A glue gun with a smooth, round barrel rides on a robot's tool plate. Two equal supports, 35 mm apart along the barrel, must hold it.

- Barrel: 21 mm diameter, its axis 44 mm above the plate.
- At each support the plate, 10 mm thick, has two 4.5 mm holes, 10 mm apart across the barrel.
- Load: gun and hose ends, about 0.5 kg, at up to 5 g.
- The barrel must not be dented or clamped out of round, as a piston runs inside.
- Staff change guns at the cell, with simple tools.
- Glue and washing water. 3,000 a year.

The load is only 25 N, so a light hold will do. A 90° vee locates the barrel on two lines whatever its exact diameter, and cable ties draw it down without crushing it. To change a gun, staff cut the ties.

The saddle is 38 mm of 20 mm square aluminium bar. The vee's apex lies at 29.15 mm (44 − 10.5 × √2), which sets the barrel's axis at 44 mm. The barrel touches at 36.6 mm, just below the top.

Two 5 mm cross holes, 23 mm up, can each take a 3.6 mm tie. They leave 3.6 mm of metal under the vee. Two M4 threads in the foot are 12 mm deep, end below the cross holes, and take screws from under the plate.

The model, in OpenSCAD:

```openscad
/* Gun saddle. */

$fn = 96;

DRILL_POINT = 140;
PITCH = 0.7;
TAP_DRILL = 3.3;
BRACKET_THICK = 10;
GUN_D = 21;
GUN_RISE = 44;
SADDLE = [20, 20, 38];
VEE_APEX = GUN_RISE - GUN_D / 2 * sqrt(2);
STRAP_HOLE = 5;
STRAP_Z = 23;
STRAP_AT = [-4.5, 4.5];
BOLT_D = 4;
BOLT_LENGTH = 20;
BOLT_SPOTS = [[0, -5], [0, 5]];
THREAD_DEPTH = ceil(BOLT_LENGTH - BRACKET_THICK + 1.5 * PITCH);
DRILL_DEPTH = ceil(2.5 * PITCH);  // how far the drill's full diameter goes past a blind thread
eps = 0.01;

// A blind thread, upwards from z = 0, with its drill point.
module tapped_hole() {
    floor_z = THREAD_DEPTH + DRILL_DEPTH;
    rotate_extrude()
        polygon([
            [0, -eps],
            [BOLT_D / 2, -eps],
            [BOLT_D / 2, THREAD_DEPTH],
            [TAP_DRILL / 2, THREAD_DEPTH],
            [TAP_DRILL / 2, floor_z],
            [0, floor_z + TAP_DRILL / 2 / tan(DRILL_POINT / 2)]
        ]);
}

module strap_hole() {
    rotate([90, 0, 0])
        cylinder(d = STRAP_HOLE, h = SADDLE[1] + 2 * eps, center = true);
}

// The vee that the gun lies in, along X.
module vee() {
    rotate([90, 0, 90])
        linear_extrude(height = SADDLE[0] + 2 * eps, center = true)
            polygon([
                [0, VEE_APEX],
                [GUN_D, VEE_APEX + GUN_D],
                [-GUN_D, VEE_APEX + GUN_D]
            ]);
}

difference() {
    translate([-SADDLE[0] / 2, -SADDLE[1] / 2, 0])
        cube(SADDLE);

    for (spot = BOLT_SPOTS)
        translate(spot)
            tapped_hole();

    for (x = STRAP_AT)
        translate([x, 0, STRAP_Z])
            strap_hole();

    vee();
}
```
